One case houses the gearing and motor beside each rubber track. Datum: drive axle at mid-belt; x to the idler, y up, z inboard.

- Belt edge: z 8.5.
- Output journal: 10 mm, on the axle.
- Planets: three, 15 teeth, module 0.5, orbit radius 7.5, z 13 to 18.4. They need a fixed 45-tooth ring.
- Worm wheel: 23.5 across, z 21 to 27.
- Worm: along x at y 14.25, z 24. Its 3 x 7 x 3 bearing spans x -11 to -8.
- Motor: from x 14.5, 38 long, 24.2 across z, 18.3 across y.
- Cover: meets the case at z 24.
- Idler axle: 3 mm, at (57.4, -4.8).
- Outer case: meets it at z 0, at (31, 6) and (31, -10.5).
- Chassis seats: y 1.7, z 17.5, x -23.5 and 66.

Peak loads: 0.45 N m on the ring, 13 N worm thrust. Grease inside, water outside. 120,000 a year.

The ring has to stand still and the case already does, so I mould its 45 teeth into the case. That saves a part and a joint. The peak load is 0.45 / 0.01125 = 40 N, or 13 N at each planet, which suits acetal. It also runs well in grease and doesn't swell much when wet.

The rooms for worm, bearing and motor are open at z 24, the worm's own axis. Everything lies in from above, and the mould's core pulls straight out. The half-round bearing seat has a shoulder on both sides, so the 13 N of thrust ends in the case and not in the motor.

A side plate 1.6 mm thick runs beside the belt with 0.4 mm of clearance, and its journal hole is 10.4 mm. Two bosses reach across to z 0 for the outer case, and a blind boss holds the idler axle. Two lugs stand out over the chassis seats. Their holes run across the mould's pull, so one slide forms both.

CAD program (FreeCAD, mm):

```python
"""Inner track case. Side plate, ring gear and the lower halves of gear and motor rooms, as it lies for assembly, with z up.
FLOOR_Z, DECK_Z, AXLE_Z and LUG_Z are heights along y, over the glass that the belt runs on."""

import math
import FreeCAD as App
import Part
from FreeCAD import Vector

DRAFT, RIB_DRAFT, SHUT_OFF = 1, 0.5, 4  # degrees; the last where the halves of a mould slide on each other
WALL = 2.2
PILOT = 2.4
CLEAR = 3.3
BOSS = 6
SMALL_PILOT = 1.85
SMALL_BOSS = 5
SHARP = 0.001  # radius at the foot of a drafted inner corner
FLOOR_Z = 16
DECK_Z = FLOOR_Z + WALL
BELT_PITCH = 5
BELT_BACK = 2
DRIVE_TEETH, IDLER_TEETH, BELT_SPAN = 26, 20, 57.1  # T5 profile, 46 teeth in the belt; the span is that of the free belt
BELT_STRETCH = 0.3  # takes up the wheels' play on their axles, and tightens the cord to 10 N
WHEEL_SPAN = BELT_SPAN + BELT_STRETCH
CORD = 0.42
DRIVE_R, IDLER_R = (n * BELT_PITCH / 2 / math.pi - CORD for n in (DRIVE_TEETH, IDLER_TEETH))
IDLER_AT = (WHEEL_SPAN, IDLER_R - DRIVE_R)
AXLE_Z = DRIVE_R + BELT_BACK
SIDE_IN = 8.9
SIDE_OUT = 10.5
SIDE_LAP = 1.1
GUARD_GAP, GUARD_WALL = 0.8, 1.6  # the outer case's hood over the belt, which ends at this side plate
AXLE_D = 3
AXLE_END = 13
AXLE_BOSS = 7
MODULE = 0.5
SUN_TEETH = 15
PLANET_TEETH = 15
WORM_WHEEL_TEETH = 45
BACKLASH = 0.05
RING_TEETH = SUN_TEETH + 2 * PLANET_TEETH
JOURNAL_D = 10
PLANET_Z = (13, 18.4)
SPLIT_Z, CUP_R, CHAMBER_R, WORM_ROOM, CASE_WALL = 24, 13.8, 12.2, 9, 1.8
WORM_D = 6
WORM_END = -5
WORM_Y = (MODULE * WORM_WHEEL_TEETH + WORM_D) / 2
MOTOR_X = 14.5
MOTOR_D = 24.2
MOTOR_FLATS = 18.3
MOTOR_L = 38
MOTOR_NOSE = 8
MOTOR_TABS = (8, 3.5)
WORM_NECK, BEARING, BEARING_WALL = (4, 3), (3, 7, 3), 2  # 683 ball bearing at the worm's tip, with C3 play
BEARING_X = WORM_END - WORM_NECK[1]
COVER_SCREWS = [(-15.6, 6), (21, 0.4), (47, 0.4), (2, 23)]
SIDE_SCREWS = [(31, 6), (31, -10.5)]
LUGS, LUG_Z, LUG_T, LUG_W = [(-23.5, 17.5), (66, 17.5), (42, -17)], 24, 2.5, 8  # x and z of each, the third on the outer case; height of their seats over the glass, which is y 1.7 here


def outline_wire(runs, inset, z):
    """Closed wire at height z, inset from the runs, with arcs round the inner corners.
    Each run is its start and, for an arc, its centre; they follow each other counter-clockwise."""
    count = len(runs)

    def inward(i, point):
        start, centre = runs[i]
        if centre is not None:
            return (centre - point).normalize()
        along = (runs[(i + 1) % count][0] - start).normalize()
        return Vector(-along.y, along.x, 0)

    corners = []
    for i in range(count):
        point = runs[i][0]
        before, after = inward(i - 1, point), inward(i, point)
        if before.cross(after).z < -1e-6:
            middle = point + (before + after).normalize() * inset
            corners.append((point + before * inset, middle, point + after * inset))
        else:
            mitre = point + (before + after) * (inset / (1 + before.dot(after)))
            corners.append((mitre, None, mitre))

    edges = []
    for i in range(count):
        end, middle, start = corners[i]
        if middle is not None:
            edges.append(Part.Arc(end, middle, start).toShape())
        stop = corners[(i + 1) % count][0]
        centre = runs[i][1]
        if centre is None:
            edges.append(Part.LineSegment(start, stop).toShape())
        else:
            a, b = start - centre, stop - centre
            first = math.atan2(a.y, a.x)
            sweep = (math.atan2(b.y, b.x) - first) % (2 * math.pi)
            half = first + sweep / 2
            edges.append(Part.Arc(start, centre + Vector(math.cos(half), math.sin(half), 0) * a.Length, stop).toShape())
    wire = Part.Wire(edges)
    wire.translate(Vector(0, 0, z))
    return wire


def drafted(runs, z0, z1, draft=DRAFT, foot=0):
    """Solid on the outline from z0 to z1, narrowing on the way."""
    inset = abs(z1 - z0) * math.tan(math.radians(draft))
    return Part.makeLoft([outline_wire(runs, foot, z0), outline_wire(runs, inset, z1)], True, True)


def posts(spots, d, z0, z1, draft=RIB_DRAFT):
    """Round bosses or cored holes from z0 to z1, d across at z1 and wider at z0."""
    high = abs(z1 - z0)
    radii = (d / 2 + high * math.tan(math.radians(draft)), d / 2)
    if z1 < z0:
        radii = radii[::-1]
    return [Part.makeCone(radii[0], radii[1], high, Vector(x, y, min(z0, z1))) for x, y in spots]


def holes(spots, d, z0, z1):
    return [Part.makeCylinder(d / 2, z1 - z0, Vector(x, y, z0)) for x, y in spots]


def cored(spots, d, mouth, floor):
    """Holes left by drafted core pins, d across at the mouth."""
    return posts(spots, d - 2 * abs(floor - mouth) * math.tan(math.radians(RIB_DRAFT)), mouth, floor)


def span(xs, ys, radius=0):
    """The runs of a rectangle, by its edges."""
    (x0, x1), (y0, y1) = sorted(xs), sorted(ys)
    r = radius
    centres = [Vector(x0 + r, y0 + r, 0), Vector(x1 - r, y0 + r, 0), Vector(x1 - r, y1 - r, 0), Vector(x0 + r, y1 - r, 0)]
    if not radius:
        return [(corner, None) for corner in centres]
    steps = [Vector(-r, 0, 0), Vector(0, -r, 0), Vector(r, 0, 0), Vector(0, r, 0)]
    runs = []
    for i, centre in enumerate(centres):
        runs += [(centre + steps[i], centre), (centre + steps[(i + 1) % 4], None)]
    return runs


def polar(r, degrees):
    return Vector(r * math.cos(math.radians(degrees)), r * math.sin(math.radians(degrees)), 0)


def around(centre, size):
    return centre - size / 2, centre + size / 2


MIDDLE = [(0, 0)]


def gear_outline(teeth, thin=BACKLASH, tip=1.0, root=1.25):
    """Involute teeth, 20 degrees; thin is taken off each tooth at the pitch circle."""
    pitch = MODULE * teeth / 2
    base, outer, inner = pitch * math.cos(math.radians(20)), pitch + tip * MODULE, pitch - root * MODULE
    involute = lambda r: math.sqrt((r / base) ** 2 - 1) - math.acos(base / r)
    half = lambda r: math.degrees((math.pi * MODULE / 2 - thin) / (2 * pitch) + involute(pitch) - involute(r))
    flank = (inner, (2 * inner + outer) / 3, outer)
    edges = []
    for k in range(teeth):
        a = 360 * k / teeth
        edges.append(Part.Arc(*[polar(r, a - half(r)) for r in flank]).toShape())
        edges.append(Part.LineSegment(polar(outer, a - half(outer)), polar(outer, a + half(outer))).toShape())
        edges.append(Part.Arc(*[polar(r, a + half(r)) for r in flank[::-1]]).toShape())
        edges.append(Part.LineSegment(polar(inner, a + half(inner)), polar(inner, a + 360 / teeth - half(inner))).toShape())
    return Part.Face(Part.Wire(edges))


def side_plate(wire):
    """The side plate's thickness of the outline."""
    return Part.Face(wire).extrude(Vector(0, 0, SIDE_OUT - SIDE_IN))


def track_outline(grow, apart=WHEEL_SPAN):
    """The loop round both wheels, grow outside their tips."""
    upper = 90 + 2 * math.degrees(math.atan2(IDLER_AT[1], apart))
    a, b = DRIVE_R + grow, IDLER_R + grow
    on_idler = lambda angle: Vector(apart, IDLER_AT[1], 0) + polar(b, angle)
    wire = Part.Wire([
        Part.Arc(polar(a, upper), polar(a, 180), polar(a, 270)).toShape(),
        Part.LineSegment(polar(a, 270), on_idler(270)).toShape(),
        Part.Arc(on_idler(270), on_idler(0), on_idler(upper)).toShape(),
        Part.LineSegment(on_idler(upper), polar(a, upper)).toShape(),
    ])
    wire.translate(Vector(0, 0, SIDE_IN))
    return wire


def guard_plate():
    """Round the part of the belt that runs above the chassis' floor."""
    low = DECK_Z + 0.3 - AXLE_Z
    above = Part.makeBox(4 * WHEEL_SPAN, WHEEL_SPAN - low, SIDE_OUT - SIDE_IN, Vector(-2 * WHEEL_SPAN, low, SIDE_IN))
    return side_plate(track_outline(BELT_BACK + GUARD_GAP + GUARD_WALL)).common(above)


def gear_room():
    """Round the worm wheel and the worm."""
    left, right = WORM_END - 1.3, MOTOR_X - CASE_WALL
    low, top = 3, WORM_Y + WORM_ROOM / 2
    return [
        (Vector(math.sqrt(CHAMBER_R ** 2 - low ** 2), low, 0), None),
        (Vector(right, low, 0), None),
        (Vector(right, top, 0), None),
        (Vector(left, top, 0), None),
        (Vector(left, math.sqrt(CHAMBER_R ** 2 - left ** 2), 0), Vector(0, 0, 0)),
    ]


def motor_room(grow):
    return (MOTOR_X - 0.05 - grow, MOTOR_X + MOTOR_L + 0.25 + grow), around(WORM_Y, MOTOR_FLATS + 0.3 + 2 * grow)


def case_outline():
    """Round the walls of the gear room, the motor room and the bearing block."""
    grow = CUP_R - CHAMBER_R + 0.2
    cup = CHAMBER_R + grow
    low, right = 3 - grow, MOTOR_X - CASE_WALL + grow
    (motor_left, motor_right), (motor_low, motor_top) = motor_room(CASE_WALL + 0.2)
    left = BEARING_X - BEARING[2] - BEARING_WALL - 0.2
    block_low, block_top = around(WORM_Y, WORM_ROOM + 2 * grow)
    r = 3.2
    upper, lower = Vector(left + r, block_top - r, 0), Vector(left + r, block_low + r, 0)
    # where the block's lower corner runs into the cup
    away = lower.Length
    along = (cup ** 2 - r ** 2 + away ** 2) / (2 * away)
    aside = math.sqrt(cup ** 2 - along ** 2)
    meet = lower * (along / away) + Vector(-lower.y, lower.x, 0) * (aside / away)
    return [
        (Vector(math.sqrt(cup ** 2 - low ** 2), low, 0), None),
        (Vector(right, low, 0), None),
        (Vector(right, motor_low, 0), None),
        (Vector(motor_right, motor_low, 0), None),
        (Vector(motor_right, motor_top, 0), None),
        (Vector(motor_left, motor_top, 0), None),
        (Vector(motor_left, block_top, 0), None),
        (Vector(left + r, block_top, 0), upper),
        (Vector(left, block_top - r, 0), None),
        (Vector(left, block_low + r, 0), lower),
        (meet, Vector(0, 0, 0)),
    ]


def worm_bore(d, x0, x1):
    """A hole on the worm's axis, from x0 down to x1."""
    return Part.makeCylinder(d / 2, x0 - x1, Vector(x0, WORM_Y, SPLIT_Z), Vector(-1, 0, 0))


def bearing_seat():
    """Half in the case and half in the cover: it holds the outer ring both ways, and so takes the worm's thrust off the motor."""
    return [
        worm_bore(BEARING[1], BEARING_X + 0.03, BEARING_X - BEARING[2] - 0.03),
        worm_bore(BEARING[1] - 1.6, BEARING_X + WORM_NECK[1], BEARING_X - BEARING[2] - 0.6),
    ]


def terminal_notch():
    return span(around(MOTOR_X + MOTOR_L + 1, 5), around(WORM_Y, MOTOR_NOSE + 0.6))


def lug(x, z):
    """Stands out from a side plate, and is screwed to the chassis."""
    root, tip, seat = SIDE_OUT, z + LUG_W / 2 - 0.5, LUG_Z - AXLE_Z
    thick = LUG_T + 2 * (z - root) * math.tan(math.radians(RIB_DRAFT))
    ear = drafted(span(around(x, LUG_W), around(seat + LUG_T / 2, thick)), root, tip, RIB_DRAFT)
    ends = [e for e in ear.Edges if abs(e.CenterOfMass.z - tip) < 0.01 and e.BoundBox.XLength < 0.01]
    ear = ear.makeChamfer(2, ends)
    return ear.cut(Part.makeCylinder(CLEAR / 2, LUG_T + 2, Vector(x, seat - 1, z), Vector(0, 1, 0)))


MOTOR_PADS = [(MOTOR_X + 6, WORM_Y), (MOTOR_X + MOTOR_L - 9, WORM_Y)]

case = side_plate(track_outline(SIDE_LAP)).fuse([
    guard_plate(),
    side_plate(outline_wire(span((-9, MOTOR_X + MOTOR_L + 3), (0, 26.2), 2), 0, SIDE_IN)),
    side_plate(outline_wire(span((LUGS[0][0] - LUG_W / 2 - 0.5, LUGS[1][0] + LUG_W / 2 + 0.5), (-1, 9.5), 2), 0, SIDE_IN)),
]).removeSplitter()
case = case.fuse(drafted(case_outline(), SIDE_OUT, SPLIT_Z, foot=SHARP)).removeSplitter()
case = case.fuse(posts(COVER_SCREWS, SMALL_BOSS, SIDE_OUT, SPLIT_Z)).removeSplitter()
ribs = [span((COVER_SCREWS[0][0], -CHAMBER_R), around(COVER_SCREWS[0][1] - 0.6, 3))]
for x, y in COVER_SCREWS[1:]:
    ribs.append(span(around(x, 2.4), (y, y + math.copysign(3.6, WORM_Y - y))))
case = case.fuse([drafted(rib, SIDE_OUT, SPLIT_Z - 0.5, RIB_DRAFT) for rib in ribs]).removeSplitter()
case = case.fuse(posts(COVER_SCREWS[::2], SMALL_BOSS - 1.2, SPLIT_Z, SPLIT_Z + 0.8, draft=10)).removeSplitter()  # pilots for the cover

case = case.cut(drafted(gear_room(), SPLIT_Z, PLANET_Z[1], foot=SHARP))
deep = PLANET_Z[1] - SIDE_OUT
worm_pit = drafted(span((WORM_END - 1.3 + 0.15, MOTOR_X - CASE_WALL - 0.15), (3 + 0.15, WORM_Y + WORM_ROOM / 2 - 0.15)), PLANET_Z[1], SIDE_OUT)
cup_wall = Part.makeCone(CUP_R + deep * math.tan(math.radians(DRAFT)), CUP_R, deep, Vector(0, 0, SIDE_OUT))
case = case.cut(worm_pit.cut(cup_wall))
ring = gear_outline(RING_TEETH, -BACKLASH, 1.25, 0.7)
ring.translate(Vector(0, 0, SIDE_OUT))
case = case.cut(ring.extrude(Vector(0, 0, deep)))
case = case.cut(drafted(span(*motor_room(0)), SPLIT_Z, SIDE_OUT, RIB_DRAFT))
case = case.cut(worm_bore(MOTOR_NOSE + 0.1, MOTOR_X + 1, MOTOR_X - 3))
for bore in bearing_seat():
    case = case.cut(bore)
# cored under the bearing
core = span(around(BEARING_X - BEARING[2] / 2, BEARING[2] + 0.4), around(WORM_Y + 0.5, BEARING[1] + 0.6), 1)
case = case.cut(drafted(core, SIDE_IN, SPLIT_Z - BEARING[1] / 2 - BEARING_WALL))
case = case.cut(drafted(terminal_notch(), SPLIT_Z, SPLIT_Z - MOTOR_TABS[0] - 2, SHUT_OFF))
case = case.fuse(posts(MOTOR_PADS, 3, SIDE_OUT, SPLIT_Z - MOTOR_D / 2)).removeSplitter()
case = case.cut(cored(COVER_SCREWS, SMALL_PILOT, SPLIT_Z + 0.8, SPLIT_Z - 5.2))
case = case.cut(cored(COVER_SCREWS, 2.4, SIDE_IN, SPLIT_Z - 8))  # keeps the bosses from sinking
case = case.cut(holes(MIDDLE, JOURNAL_D + 0.4, SIDE_IN, SIDE_OUT))
case = case.fuse(posts([IDLER_AT], AXLE_BOSS, SIDE_OUT, AXLE_END + 1.6)).removeSplitter()
case = case.cut(holes([IDLER_AT], AXLE_D + 0.05, SIDE_IN, AXLE_END + 0.2))
case = case.fuse(posts(SIDE_SCREWS, BOSS, SIDE_IN, 0)).removeSplitter()
case = case.cut(cored(SIDE_SCREWS, PILOT, 0, SIDE_IN))
case = case.fuse([lug(x, z) for x, z in LUGS[:2]]).removeSplitter()

result = case
Part.show(result)
```
